- Protects a tilting camera's lens in a quadcopter's nose, on the left of a 19 mm bay.
- Datum: x to the tail from the craft's centre, z up, depth outward from the bay's face.
- Lower plate: top face at z = 3.8, front edge at x = -77. Upper plate: z = 33.8 to 35.8, front edge at x = -74.5.
- An M2 screw from above and one from below, both at x = -71.2, depth 3.6. They reach 3 and 3.5 mm in.
- A cross bar ends at the bay's face, axis at x = -81, z = 5; an M2 screw enters it from outside.
- A 1.5 mm side plate shares the inner face, behind x = -74.6 above z = 18 and behind x = -84.6 below z = 14.
- The lens sweeps a 13.1 mm radius about x = -76, z = 18.
- Worst load: 180 N from the front.
- 3,000 a year.

A thin bow that must not bend into the lens calls for a strong metal: 7075-T6, milled from a block.

The bow's outside is an arc of 17.3 mm radius. Its front is at x = -90.8, 1.7 mm ahead of the lens's sweep, and its top runs into the upper plate's front edge. The inner arc has another centre, so the bow is 1.8 mm thick in front, about 1.5 mm at its lower end, and grows toward the top.

It is 6 mm wide. Taken as a straight 22 mm beam, 180 N gives 990 N·mm on the 3.0 mm³ that its bevels leave, or about 330 MPa, against a yield near 500 MPa.

A 2.8 mm tab goes under the upper plate and a 3.5 mm foot stands on the lower one, each with an M2 hole. A round lug takes the cross bar's screw. The inner face is recessed by 1.5 mm for the side plate, and the bow's outer edges have a 0.5 mm bevel.

The model, in build123d:

```python
"""Left guard, drawn flat: the brief's z runs along y, and its depth along z."""

from math import sqrt
from build123d import *

NOSE_HOLE = (-71.2, 13.1)
M2 = 2
M2_CLEAR = 2.2
HEAD_H = 1.3
BASE_T = 2.5
RING_T = 1.5
CHEEK_T = 1.5
POST_L = 25
SPACER_T = 1
Z_BASE = HEAD_H
Z_ARM = Z_BASE + BASE_T
Z_MOTOR = Z_ARM + BASE_T
Z_RING = Z_MOTOR + POST_L
Z_TOP = Z_RING + RING_T + SPACER_T
DECK_NOSE = -74.5
BAY = 19
FIT = 0.2
GUARD_W, GUARD_OUT, GUARD_IN = 6, (-73.5, 18.4, 17.3), (-74.5, 17.2, 14.5)
GUARD_BACK, GUARD_CHIN, GUARD_STEM, GUARD_FOOT, GUARD_BEVEL = -67.5, 12, 2.8, 3.5, 0.5
GUARD_LEG_UNDER, GUARD_LEG_OVER, GUARD_R = (-86, 9.3), (-85.2, 11.6), 1.6
BAR_AT = (-81, 5)
BAR_LUG_R = 3.2
REBATE_FRONT = -84.6
PIVOT = (-76, 18)


def corners(sketch, inside):
    """The sharp inside or outside corners of a sketch."""
    face, found = sketch.face(), []
    for vertex in face.vertices():
        at, ways = Vector(vertex), []
        for edge in face.edges():
            ways += [edge.tangent_at(end) * (1 - 2 * end) for end in (0, 1) if (edge.position_at(end) - at).length < 1e-5]
        between = ways[0] + ways[1]
        if between.length > 0.05 and face.is_inside(at + between.normalized() * 0.02) != inside:
            found.append(vertex)
    return found


def on_arc(arc, x=None, z=None):
    """The point of the guard's arc at that x (on top) or z (in front)."""
    cx, cz, r = arc
    return (x, cz + sqrt(r**2 - (x - cx) ** 2)) if z is None else (cx - sqrt(r**2 - (z - cz) ** 2), z)


def guard_outline():
    brow, chin = on_arc(GUARD_OUT, x=DECK_NOSE - FIT / 2), on_arc(GUARD_OUT, z=GUARD_CHIN)
    roof, jaw = on_arc(GUARD_IN, z=Z_TOP - GUARD_STEM), on_arc(GUARD_IN, z=GUARD_CHIN + 1.5)
    instep, sole = (BAR_AT[0] + 1, Z_ARM + GUARD_FOOT), (BAR_AT[0], Z_ARM)
    with BuildSketch() as outline:
        with BuildLine():
            RadiusArc(brow, chin, -GUARD_OUT[2])
            Polyline(chin, GUARD_LEG_UNDER, (BAR_AT[0] - BAR_LUG_R + 1, BAR_AT[1]), sole, (GUARD_BACK, Z_ARM), (GUARD_BACK, instep[1]), instep, GUARD_LEG_OVER, jaw)
            RadiusArc(jaw, roof, GUARD_IN[2])
            Polyline(roof, (GUARD_BACK, roof[1]), (GUARD_BACK, Z_TOP), (brow[0], Z_TOP), brow)
        make_face()
        with Locations(BAR_AT):
            Circle(BAR_LUG_R)
        fillet([v for v in corners(outline, inside=True) if v.Y < Z_TOP - 1], GUARD_R)
    return outline.sketch


def guard_rebate():
    """Where the cheek lies in the guard's inner face."""
    with BuildSketch() as rebate:
        with Locations((DECK_NOSE - FIT / 2, PIVOT[1])):
            Rectangle(BAY, BAY, align=(Align.MIN, Align.MIN))
        with Locations((REBATE_FRONT, 0)):
            Rectangle(2 * BAY, PIVOT[1] - 4, align=(Align.MIN, Align.MIN))
    return rebate.sketch


side = 1

with BuildPart() as part:
    extrude(guard_outline(), amount=GUARD_W, dir=(0, 0, 1))
    chamfer([e for e in part.edges().filter_by(GeomType.CIRCLE) if abs(e.radius - GUARD_OUT[2]) < 1e-3], GUARD_BEVEL)
    extrude(guard_rebate(), amount=CHEEK_T, mode=Mode.SUBTRACT)
    with Locations((*BAR_AT, GUARD_W)):
        Hole(M2_CLEAR / 2)
    with Locations(Location((NOSE_HOLE[0], Z_TOP, NOSE_HOLE[1] - BAY / 2), (-90, 0, 0))):
        Hole(M2 / 2)
    if side < 0:
        mirror(about=Plane.XY, mode=Mode.REPLACE)

result = part.part
```
